Two vacuum grips on a load port's door hold the 1 kg door of a wafer pod while both doors move out of the way. Design the flexible seal of one grip; 800 are needed a year. It lies in a round pocket, 54 mm across and 3 mm deep, in the door's flat face. A metal pin, 9.97 mm across where it passes the seal, stands in the pocket's centre and brings in the vacuum ahead of the seal's middle. The pin's 15 mm collar holds the seal down, and its underside stops 1.15 mm above the pocket's floor; no air may leak past it. The pod's door is flat and docks almost flush with the port's door, so the seal must touch it before that and then give way into the pocket. Vacuum is −60 to −80 kPa, the room is at 15 to 30 °C, and the faces are wiped with diluted isopropanol.

A thin flared lip seals against a flat door with little force, so the part is a shallow cup. EPDM stands isopropanol, and 800 a year suit a simple press mould. The cup is widest at its rim, so the mould parts there and needs no side cores.

The cup is 52 mm across. At −60 kPa it pulls about 0.06 × π/4 × 50² = 118 N, far more than the 10 N door weighs.

Its middle is a flat web, 1.5 mm thick. The collar squeezes it to 1.15 mm, or by 23%, which seals it. The 9.7 mm hole is slightly tight on the 9.97 mm pin.

From a radius of 16 mm the lip flares forward, about 1 mm thick, and stands 2 mm proud of the port's door, so it touches first. Pressed flush, it spreads by about 0.6 mm in radius; the pocket leaves 1 mm.

The model, in FreeCAD:

```python
"""Suction cup."""

import FreeCAD as App
import Part
from FreeCAD import Vector

CUP_D, CUP_BORE, CUP_SEAT, CUP_T, CUP_LIP, CUP_EDGE, CUP_PROUD = 52, 9.7, 3, 1.5, 10, 0.8, 2


def turned(corners):
    """A profile of corners (radius, z), revolved about z."""
    points = [Vector(r, 0, z) for r, z in corners]
    profile = Part.Face(Part.makePolygon(points + points[:1]))
    return profile.revolve(Vector(0, 0, 0), Vector(0, 0, 1), 360)


CUP_BACK = [(CUP_BORE / 2, 0), (CUP_D / 2 - CUP_LIP, 0), (CUP_D / 2, CUP_SEAT + CUP_PROUD - CUP_EDGE), (CUP_D / 2, CUP_SEAT + CUP_PROUD)]

cup = turned([*CUP_BACK, (CUP_D / 2 - CUP_EDGE, CUP_SEAT + CUP_PROUD), (CUP_D / 2 - CUP_LIP + 1, CUP_T), (CUP_BORE / 2, CUP_T)])

result = cup
Part.show(result)
```
